- Carries the two circuit boards of a sealed camera and leads their heat to its metal housing.
- Datum: the housing's boss faces, on the camera's axis; z forwards.
- Bosses: M2.5 threads on a 26.5 mm radius at 0°, 30°, 150° and 180°. Taller bosses, 6.7 mm wide, stand on the same radius at 90°, 210° and 330°. The room's radius is 30.3 mm.
- Boards: both 38 mm square, the rear one with a tab at the bottom; M2 screws on a 32 mm square. The front board's rear face is at z = 6.5; the rear board hangs on 18 mm standoffs.
- Processor: 9 x 9 x 0.9 mm, centred on the front board's rear, 1 W. A soft pad of 10 x 10 x 1.5 mm (3 W/m K) goes on it, squeezed to 1.2 mm.
- A lamp bracket stands on the front face at 0° and 180° and brings 1.5 W.
- A 2.5 mm lead passes 22 mm above the axis.
- 50,000 a year.

The job is to conduct heat sideways and hold the boards, so a flat aluminium sheet does both: 5052-H32, 1.5 mm thick, pierced, embossed and blanked from strip.

With the sheet flat, 4.1 mm would remain to the processor. Filled with pad material that is 0.0041/(3 × 81e-6) = 17 K/W. So the middle is embossed 2.9 mm towards the chip, which leaves 1.2 mm and 5 K/W. The raised top is 11 mm square, a little larger than the pad, and its sides slope at 45° so that the sheet can stretch into shape.

The centre is 38 mm wide, like the boards. Ears reach out to the four bosses at 0°, 30°, 150° and 180°, and the outline steps back below them to clear the taller bosses. The top edge ends 19 mm above the axis and leaves the lead its way. Holes are 2.8 mm for the M2.5 screws and 2.2 mm for the boards' M2.

The model, in OpenSCAD:

```openscad
// Heat plate.

$fn = 96;

BOSS_R = 26.5;
PLATE_ANGLES = [30, 150];
LAMP_ANGLES = [0, 180];
PCB_W = 38;
PCB_PITCH = 32;
PLATE_T = 1.5;
// the heat plate rises to the processor
EMBOSS_W = 11;
EMBOSS_R = 1.5;
EMBOSS_H = 2.9;
LEG_W = 14;

HALF = PCB_W / 2;
eps = 0.01;

function both_sides(right) = concat(
    right,
    [for (i = [len(right) - 1 : -1 : 0]) [-right[i].x, right[i].y, right[i].z]]
);

// x, y, corner radius
HEAT_PLATE = both_sides([
    [HALF, -HALF, 2],
    [HALF, -LEG_W / 2, 2],
    [29, -LEG_W / 2, 2],
    [29.9, 2, 8],
    [26.6, 13.7, 8],
    [22.5, HALF, 3]
]);

function xy(p) = [p.x, p.y];
function unit(v) = v / norm(v);

// arc of radius r that rounds the corner p between its neighbours a and b
function corner(a, p, b, r, steps = 24) =
    let (
        u = unit(a - p),
        v = unit(b - p),
        half = acos(u * v) / 2,
        centre = p + unit(u + v) * r / sin(half),
        start = p + u * r / tan(half) - centre,
        from = atan2(start.y, start.x),
        sweep = sign(cross(-u, v)) * (180 - 2 * half)
    )
    [for (k = [0 : steps])
        let (t = from + sweep * k / steps)
        centre + r * [cos(t), sin(t)]];

function rounded(pts) =
    let (n = len(pts))
    [for (i = [0 : n - 1])
        each corner(xy(pts[(i + n - 1) % n]), xy(pts[i]), xy(pts[(i + 1) % n]), pts[i].z)];

module plate() {
    linear_extrude(PLATE_T)
        difference() {
            polygon(rounded(HEAT_PLATE));
            for (x = [-1, 1], y = [-1, 1])
                translate([x, y] * PCB_PITCH / 2)
                    circle(d = 2.2);
            for (a = concat(PLATE_ANGLES, LAMP_ANGLES))
                rotate(a)
                    translate([BOSS_R, 0])
                        circle(d = 2.8);
        }
}

// 45 degree flanks, carried on by eps below z = 0
module emboss() {
    hull()
        for (x = [-1, 1], y = [-1, 1])
            translate([x * (EMBOSS_W / 2 - EMBOSS_R), y * (EMBOSS_W / 2 - EMBOSS_R), -eps])
                cylinder(h = EMBOSS_H + eps, r1 = EMBOSS_R + EMBOSS_H + eps, r2 = EMBOSS_R);
}

difference() {
    union() {
        plate();
        translate([0, 0, PLATE_T])
            emboss();
    }
    emboss();
}
```
